A kitchen grinder grips the table between two feet above and a pad below; this screw drives the pad upward. Datum: the top of the frame's threaded boss.

- Boss: 21 mm long, M8 × 1.25, with the lowest 3.8 mm counterbored to 8.1 mm.
- Feet: 38 mm above the datum. Table tops: 12 to 28 mm.
- Pad: 2 mm floor with a 4.4 mm hole, rim 5.3 mm above the floor's underside. It stays on for good but must turn freely.
- Clamping force: 2,000 N, from a 2.5 N m twist by hand.
- A table apron may hang 24 mm from the screw's axis.
- The screw must not fall out when fully opened.
- Kitchen damp. 50,000 a year.

A finger bow and a shank in one piece make a natural drop forging. Mild steel S235 also leaves the tip soft enough to peen. Thread and spigot are turned, and the screw is tinned all over against the damp, thread included: 5 µm of tin adds 20 µm to the pitch diameter, and a 6g thread leaves 28 µm for it.

The thread is 46.5 mm long, and a plain 8.6 mm shank starts 49 mm below the pad's seat. Travel therefore ends with the pad on the boss, at a 32.7 mm opening, or with the shank under it, at 4.7 mm. The pad is wider than the thread, so the screw cannot be lost.

The kidney-shaped bow is 33.6 mm wide: 2.5 N m takes about 75 N at each side, a firm twist, and the bow swings 7 mm clear of the apron. The pad rests on a shoulder of about 25 mm², at 80 MPa. A 4 mm spigot, 2.3 mm long under its peened head, leaves the pad 0.3 mm of end play.

The model, in CadQuery:

```python
"""Clamp screw, upright; z = 0 is the shoulder that bears the pad, not the top of the boss."""

from math import sqrt
import cadquery as cq

CLAMP_M = 8
SHANK_D = 8.6
SHANK_Z = -49
BOW_Z = -64
BOW_SPAN = 16
BOW_R = 6.7
BOW_WAIST_R = 9
BOW_WIRE = 4.2
PIP_Z = -74
PIP = [(-69, 11, 3.8), (PIP_Z, 2, 1.8)]  # height, width, thickness
SPIGOT_D = 4
SPIGOT_L = 2.3
SHOULDER_CHAMFER = 0.4
PEEN_D = 6
PEEN_T = 1.2


def corner(point):
    """Selects the sketch's corner nearest to this point."""
    return cq.selectors.NearestToPointSelector((*point, 0))


def bow():
    """The clamp screw's kidney-shaped bow, with its pip and the plain end of the shank."""
    reach = BOW_R + BOW_WAIST_R
    rise = sqrt(reach**2 - BOW_SPAN**2 / 4)
    x, z, waist, w = BOW_SPAN / 2 * BOW_WAIST_R / reach, rise * BOW_R / reach, rise - BOW_WAIST_R, BOW_WIRE / 2
    kidney = (
        cq.Workplane("XZ", origin=(0, 0, BOW_Z))
        .moveTo(-x, z)
        .threePointArc((0, waist), (x, z))
        .threePointArc((BOW_SPAN / 2 + BOW_R, 0), (x, -z))
        .threePointArc((0, -waist), (-x, -z))
        .threePointArc((-BOW_SPAN / 2 - BOW_R, 0), (-x, z))
        .close()
    )
    wire = (
        cq.Sketch()
        .polygon([(0, w), (-w, w - 0.3), (-w, 0.3 - w), (0, -w), (w, 0.3 - w), (w, w - 0.3), (0, w)])
        .vertices("<X or >X")
        .fillet(1)
    )
    ring = cq.Workplane("YZ", origin=(0, 0, BOW_Z + waist)).placeSketch(wire).sweep(kidney)

    foot = (SHANK_D / 2, BOW_Z + waist - 1)
    side = (
        cq.Sketch()
        .polygon([(0, foot[1] - 0.7), foot, (SHANK_D / 2, SHANK_Z), (0, SHANK_Z), (0, foot[1] - 0.7)])
        .vertices(corner(foot))
        .fillet(1)
    )
    shank = cq.Workplane("XZ").placeSketch(side).revolve(360, (0, 0, 0), (0, 1, 0))

    (top, top_wide, top_thick), (end, end_wide, end_thick) = PIP
    pip = (
        cq.Workplane("XY", origin=(0, 0, top))
        .ellipse(top_wide / 2, top_thick / 2)
        .workplane(offset=end - top)
        .ellipse(end_wide / 2, end_thick / 2)
        .loft()
    )
    return ring.union(shank).union(pip)


def clamp_shank(peened=True):
    """Thread and spigot. Before it is peened, the spigot is longer by the head's metal."""
    top = SPIGOT_L + PEEN_T
    end = [(SPIGOT_D / 2, SPIGOT_L), (PEEN_D / 2, SPIGOT_L), (PEEN_D / 2, top), (0, top)]
    if not peened:
        top = round(SPIGOT_L + PEEN_T * (PEEN_D / SPIGOT_D) ** 2, 1)
        end = [(SPIGOT_D / 2, top), (0, top)]
    side = cq.Sketch().polygon(
        [
            (0, SHANK_Z),
            (CLAMP_M / 2, SHANK_Z),
            (CLAMP_M / 2, -SHOULDER_CHAMFER),
            (CLAMP_M / 2 - SHOULDER_CHAMFER, 0),
            (SPIGOT_D / 2, 0),
            *end,
            (0, SHANK_Z),
        ]
    )
    if peened:
        side = side.vertices(corner(end[2])).fillet(0.8)
    return cq.Workplane("XZ").placeSketch(side).revolve(360, (0, 0, 0), (0, 1, 0))


result = bow().union(clamp_shank())
```
